Design the trailing arm for a hospital robot's driven wheel; the same part should fit left and right. We need 400 a year.

From the pivot axis, y runs rearward and z up. A 10 mm pin passes between bracket cheeks 33 mm apart. The wheel's fixed 16 mm axle is at y = 130, z = 26, with a flat 7 mm below its centre. A separate plate closes on that flat from below, with M6 screws at ±7.5 across and ±16 along. The spring seat rests at y = 130, z = 77, on an M5 screw.

The arm swings 7 degrees each way. The chassis plate fills z = 38 to 44 as far back as y = 78, with 3 mm rubber stops on both faces at y = 68. The wheel's brake begins 16.5 mm outboard of the arm's middle.

The tyre normally carries 103 N, 46 mm outboard; allow 270 N when the robot leans. Motor torque peaks at 9 N m. Floors are mopped.

Pivot and axle must be parallel or the wheel will run askew. I mill the arm from 6061-T6 lying on its side, so the pivot bore and the axle's seat come from one set-up, and anodise it against damp.

It is 30 mm wide. That leaves 1.5 mm to the brake and room between the cheeks for two flanged bushes in a 12 mm bore. The full width also grips the axle, which helps with the outboard tyre load and the motor's torque.

The axle's slot opens downward. Its round top seats the axle, and the clamp plate meets the flat 0.3 mm before it would touch the arm, so the four M6 screws really clamp.

A mouth in the profile takes the chassis plate's edge. Its upper and lower jaws are each cut 7 degrees off level, so they land flat on their rubber stops at full swing. The spring seat is directly above the axle, so the spring force passes straight down to the axle.

The model, in CadQuery:

```python
"""Suspension arm."""

import math
import cadquery as cq

BASE_Z = 82
BASE_T = 6
BASE_TOP = BASE_Z + BASE_T
WHEEL_D = 140
AXLE_D = 16
AXLE_FLAT = 7
ARM_W = 30
ARM_NOSE = 11
ARM_TOP = 77
ARM_SWING = 7
PIVOT_Y = -130
PIVOT_Z = 44
PIVOT_D = 10
BUMP_T = 3
BUSH_WALL = 1
CLAMP_L = 48
CLAMP_GAP = 0.3
CLAMP_BOLT = (7.5, 16)


def outline(corners):
    """A polygon of (u, v, corner radius)."""
    points = [(u, v) for u, v, _ in corners]
    sketch = cq.Sketch().polygon(points + points[:1])
    for u, v, r in corners:
        if r:
            sketch = sketch.reset().vertices(cq.selectors.NearestToPointSelector((u, v, 0))).fillet(r)
    return sketch.reset()


AXLE = (-PIVOT_Y, WHEEL_D / 2 - PIVOT_Z)
ARM_SOLE = AXLE[1] - AXLE_FLAT + CLAMP_GAP


def jaw(v, turn, *ends):
    c, s = math.cos(math.radians(turn)), math.sin(math.radians(turn))
    return [(u * c - v * s, u * s + v * c, r) for u, r in ends]


def arm_profile():
    """Its mouth takes the base plate's edge, and each jaw lands flat on its bump stop at full swing."""
    y, z = AXLE
    back, under, over = y + CLAMP_L / 2, BASE_Z - BUMP_T - PIVOT_Z, BASE_TOP + BUMP_T - PIVOT_Z
    profile = outline([(-ARM_NOSE, -ARM_NOSE, 6), (92, 1, 6), (100, ARM_SOLE, 7), (back, ARM_SOLE, 2), (back, ARM_TOP, 6), (52, ARM_TOP, 12),
                       *jaw(over, ARM_SWING, (58, 1), (92, 7)), *jaw(under, -ARM_SWING, (84, 7), (56, 6)), (-ARM_NOSE, ARM_NOSE, 6)])
    return profile.push([(y, z - AXLE_D)]).slot(2 * AXLE_D, AXLE_D, angle=90, mode="s").reset()


def make_suspension_arm():
    """Around the pivot. Each arm rides on its own spring."""
    pivot = cq.Workplane("YZ").circle(PIVOT_D / 2 + BUSH_WALL).extrude(ARM_W, both=True)
    sole = cq.Workplane("XY", origin=(0, AXLE[0], ARM_SOLE))
    top = cq.Workplane("XY", origin=(0, AXLE[0], ARM_TOP))
    bolts = (2 * CLAMP_BOLT[0], 2 * CLAMP_BOLT[1], 2, 2)
    return (
        cq.Workplane("YZ")
        .placeSketch(arm_profile())
        .extrude(ARM_W / 2, both=True)
        .cut(pivot)
        .edges("%CIRCLE")
        .filter(lambda e: e.IsClosed())
        .chamfer(0.5)
        .copyWorkplane(sole)
        .rarray(*bolts)
        .circle(6 / 2)
        .cutBlind(14)
        .copyWorkplane(sole)
        .rarray(*bolts)
        .circle(5 / 2)
        .cutBlind(18)
        .copyWorkplane(top)
        .circle(5 / 2)
        .cutBlind(-11)
        .copyWorkplane(top)
        .circle(4.2 / 2)
        .cutBlind(-14)
    )


result = make_suspension_arm()
```
